A band of cables is coiled six turns round a robot's slew axis, and tightens when the robot turns one way. Something in its middle must stop the coil from closing too far. From the inside outward the band holds signal leads 21 mm wide, a 10 mm hose, an 11 mm lead and then power leads of 15 mm, which may not bend tighter than 7.5 diameters. The piece stands on a fixed tray, round three screw heads that reach 54 mm from the axis. The coil stands up to 121 mm above the tray, and a turning shelf passes at 133.5 mm. Only the last half turn climbs higher, past the shelf's edge to a clamp on top of it, which holds the innermost lead's near side 74.5 mm from the axis. The turns tighten one by one and rub as they do. Yearly need: 100.

The innermost 15 mm lead sets the diameter. It needs 7.5 × 15 = 112.5 mm of bend radius. With a core of 130 mm, its middle lies at 65 + 21 + 10 + 11 + 7.5 = 114.5 mm even when the coil is packed tight.

If the core were fixed, the first turn to tighten would grip it like a rope on a capstan, and the others would not share the movement. So it stands free and can turn. Acetal slides well on the steel tray and against cable sheaths.

A wall of 10 mm leaves a bore of 110, which drops over the screw heads with 1 mm of play all round. They keep it central without any fastening. It is 130 mm long: higher than the coil's 121, so no turn beside it can slip over the top, and 3.5 mm under the shelf, which keeps it from climbing off. The last half turn rises past its top, but the clamp holds that end 9.5 mm outside the core. It is made from stock tube. This is extruded with its bore undersize and its outside oversize, by a millimetre or more, so a piece that is only sawn off might not pass over the heads: it is bored to 110, turned to 130 and cut to length.

CAD program (build123d, mm):

```python
"""Coil core."""

from build123d import *

CORE_D = 130
CORE_WALL = 10
CORE_L = 130
UP = (Align.CENTER, Align.CENTER, Align.MIN)


def disc(d, z0, z1, at=(0, 0), mode=Mode.ADD, on=Plane.XY):
    with Locations(on.location * Pos(*at, min(z0, z1))):
        Cylinder(d / 2, abs(z1 - z0), align=UP, mode=mode)


def bore(d, z0, z1, at=(0, 0), on=Plane.XY):
    disc(d, z0, z1, at, Mode.SUBTRACT, on)


with BuildPart() as core:
    disc(CORE_D, 0, CORE_L)
    bore(CORE_D - 2 * CORE_WALL, 0, CORE_L)

result = core.part
```
